An aluminium piston must not touch the anodised 32 mm bore that it slides in, and this ring keeps the two apart. It sits in a groove 29 mm in diameter and 11.6 mm wide, midway along the one-piece piston; the middle 8.2 mm of the groove is cut deeper and holds a soft magnet 28.8 mm across. The piston's lands are 31.4 mm across, and its ends are chamfered down to 28.4 mm, so the ring has to be fitted over them. The largest side force is 67 N, with the rod fully out. Expect 5,000 km of travel at up to 1 m/s, greased once, between 0 and 80 °C. Seals on both sides hold the pressure. The yearly need is 20,000.

Acetal slides well on anodised aluminium with a single greasing, and it springs back after being opened. The ring is injection moulded with its slit in place. It parts at mid-width, with 0.5° of draft each way.

The outside is 31.8 mm, which leaves 0.1 mm to the bore on each side where the piston has 0.3 mm, so the ring touches first. At 11.4 mm wide it spreads the 67 N over 363 mm² of bore, about 0.2 MPa. On the piston it rests on a strip about 1.1 mm wide at each side of the magnet, at about 1 MPa.

The wall is 1.4 mm, thin enough to open over the 31.4 mm lands. Small lead-ins at the inner edges ride up the piston's chamfer.

The slit is 1.5 mm. From 20 to 80 °C the ring grows about 0.6 mm around its length, so the slit never closes and the ring can't jam in the bore.

The model, in CadQuery:

```python
"""Wear ring."""

from math import radians, tan
import cadquery as cq

BORE = 32
LEAD_IN = 0.5
WEAR_RING_D, WEAR_RING_BORE, WEAR_RING_W, WEAR_RING_GAP = BORE - 0.2, 29, 11.4, 1.5
WEAR_RING_DRAFT = 0.5


def half_section(*points):
    """Half the section of a round piece, from (diameter, z) points."""
    return cq.Workplane("XZ").polyline([(d / 2, z) for d, z in points]).close()


rim, draft = WEAR_RING_W / 2, WEAR_RING_W * tan(radians(WEAR_RING_DRAFT))
ring = (
    half_section((WEAR_RING_D - draft, -rim), (WEAR_RING_D, 0), (WEAR_RING_D - draft, rim),
                 (WEAR_RING_BORE + draft, rim), (WEAR_RING_BORE, 0), (WEAR_RING_BORE + draft, -rim))
    .revolve(360, (0, 0, 0), (0, 1, 0))
)

# Lead-ins and a slit let it open over the piston
ring = ring.edges(cq.selectors.RadiusNthSelector(1)).chamfer(LEAD_IN)
slit = (
    cq.Workplane("XY")
    .box(WEAR_RING_GAP, WEAR_RING_D / 2, WEAR_RING_W)
    .translate((0, WEAR_RING_D / 2, 0))
)

result = ring.cut(slit)
```
